Design the right-handed stern propeller of a small underwater drone; a left-handed one works beside it, so 3,000 of this hand are needed a year. It turns at 6,000 rpm in either direction, with 0.045 N m rated and 0.068 N m at peak, and should give about 8 N at rest and still push at 2 m/s. From its drive face at z = 0, z aft, the 4 mm shaft runs through it to an M3 thread for washer and nut, which clamp at z = 11. A cross pin 1.5 mm thick and 7 mm long lies in the shaft at z = 0.85. Nothing backs the drive face: the pin is the propeller's only stop toward the bow, and the nut is done up to 0.1 N m. The duct round it has a bore of 46.5 mm. Expect salt water, sand and weed.

The duct allows 44 mm with 1.25 mm of clearance at the tips, enough for fine sand. A pitch of 34 mm at 100 turns a second gives 3.4 m/s, so the blades still bite at 2 m/s.

Because it must drive both ways, each blade's section is the same on both faces. Measured along the shaft, it is 2 mm thick at the root and 1.2 mm at the tip, and thins to 0.4 mm at both edges.

The hub is 10 mm across and 11 mm long, with a 4.1 mm bore. A slot 1.7 mm wide and deep takes the cross pin. It is 7.4 mm long and closed at its ends, so the pin can't slide out. At peak torque each end of the pin presses with 0.068/(2 x 0.00275) = 12 N, or about 6 MPa. The nut presses the slot's floor onto the pin much harder, with about 0.1/(0.2 x 0.003) = 167 N, or 38 MPa over both ends. Soaked glass-filled nylon bears about 90 MPa.

Glass-filled nylon is stiff enough for thin blades and can't corrode. Each of the three blades spans about 73° seen along the axis, so none covers another, and a mould without slides can open along the shaft. The mould parts at the blades' edges, 3 mm to either side of the hub's middle, so on a hub that tapered both ways from there each half would catch by 0.05 mm. The hub is therefore straight, 10 mm across from z = 2 to z = 9, which takes in the edges' thickness, and tapers only beyond.

CAD program (build123d, mm):

```python
"""Rear propeller right."""

import math
from build123d import *

SIDES = (1, -1)  # a blade's aft and forward faces
DRAFT = 0.7  # degrees, for post(), which this propeller doesn't use
REAR_PROP = dict(d=44, hub=10, high=11, pitch=34, chord=13)
BLADES, BLADE_ROOT, BLADE_TIP, BLADE_EDGE = 3, 2, 1.2, 0.4  # thicknesses along the axis
PROP_PLAY = 0.1  # in a moulded bore
HUB_STRAIGHT = 3.5  # to either side of the hub's middle, past the blades' edges, where the mould parts
REAR = dict(shaft=4, seat=3, bush=(5.5, 9.5, 0.75, 6), tube=8, stator=(22, 13), ring=(28, 26, 18.3), clip=(3.2, 7), washer=(4.3, 9, 0.8))
DOWEL_R = 4.1
UP = (Align.CENTER, Align.CENTER, Align.MIN)
CUT = Mode.SUBTRACT
LEAN = math.tan(math.radians(DRAFT))


def polar(d, angle):
    return d / 2 * math.cos(math.radians(angle)), d / 2 * math.sin(math.radians(angle))


def half(*corners):
    """A half section in the XZ plane from corners (diameter, z) or (diameter, z, chamfer)."""
    plain, points = [Vector(c[0] / 2, c[1]) for c in corners], []
    for k, (corner, p) in enumerate(zip(corners, plain)):
        points += [p + (q - p).normalized() * corner[2] for q in (plain[k - 1], plain[(k + 1) % len(plain)])] if len(corner) > 2 else [p]
    return Plane.XZ * Face(Wire.make_polygon(points))


def post(x, y, d, z0, z1, mode=Mode.ADD):
    """A round boss or pin, d across at z0, that widens by the draft toward z1."""
    grown = d / 2 + LEAN * abs(z1 - z0)
    with Locations((x, y, min(z0, z1))):
        Cone(*((d / 2, grown) if z1 > z0 else (grown, d / 2)), abs(z1 - z0), align=UP, mode=mode)


def foil(prop, hand, angle):
    """A blade's section, at an angle along its elliptic outline: biconvex about the helix, so that it drives both ways."""
    r0, r1 = prop["hub"] / 2 - 1.5, prop["d"] / 2
    along_blade, across = polar(2, angle)
    x, thick = (r0 + r1 - (r1 - r0) * along_blade) / 2, (BLADE_ROOT + BLADE_TIP + (BLADE_ROOT - BLADE_TIP) * along_blade) / 2
    faces = []
    for side in SIDES:
        points = []
        for k in range(-4, 5):
            y, t = k / 4 * across * prop["chord"] / 2, BLADE_EDGE + (thick - BLADE_EDGE) * (1 - abs(k / 4) ** 3)
            points.append(Vector(x, y, prop["high"] / 2 + hand * prop["pitch"] * math.atan2(y, x) / math.tau + side * t / 2))
        faces.append(Edge.make_spline(points[::side]))
    return Wire([faces[0], Edge.make_line(faces[0] @ 1, faces[1] @ 0), faces[1], Edge.make_line(faces[1] @ 1, faces[0] @ 0)])


prop = REAR_PROP
hand = 1
bore = REAR["shaft"] + PROP_PLAY

high = prop["high"]
blade = Solid.make_loft([foil(prop, hand, angle) for angle in range(20, 171, 15)])
with BuildPart() as part:
    revolve(half((bore, 0), (prop["hub"] - 0.2, 0), (prop["hub"], high / 2 - HUB_STRAIGHT), (prop["hub"], high / 2 + HUB_STRAIGHT), (prop["hub"] - 0.2, high, 0.8), (bore, high)), Axis.Z)
    add([blade.rotate(Axis.Z, 360 * k / BLADES) for k in range(BLADES)])
    if prop is REAR_PROP:
        Box(7.4, 1.7, 1.7, align=UP, mode=CUT)  # for the drive pin
    else:
        with Locations((-DOWEL_R, 0)):
            Cylinder(1 + PROP_PLAY, 4, align=UP, mode=CUT)  # for another propeller's drive dowel; this branch isn't run here
        for angle in range(-120, 180, 60):
            post(*polar(7.6, angle), 2, high - 2.5, 0, mode=CUT)  # cored out

result = part.part
```
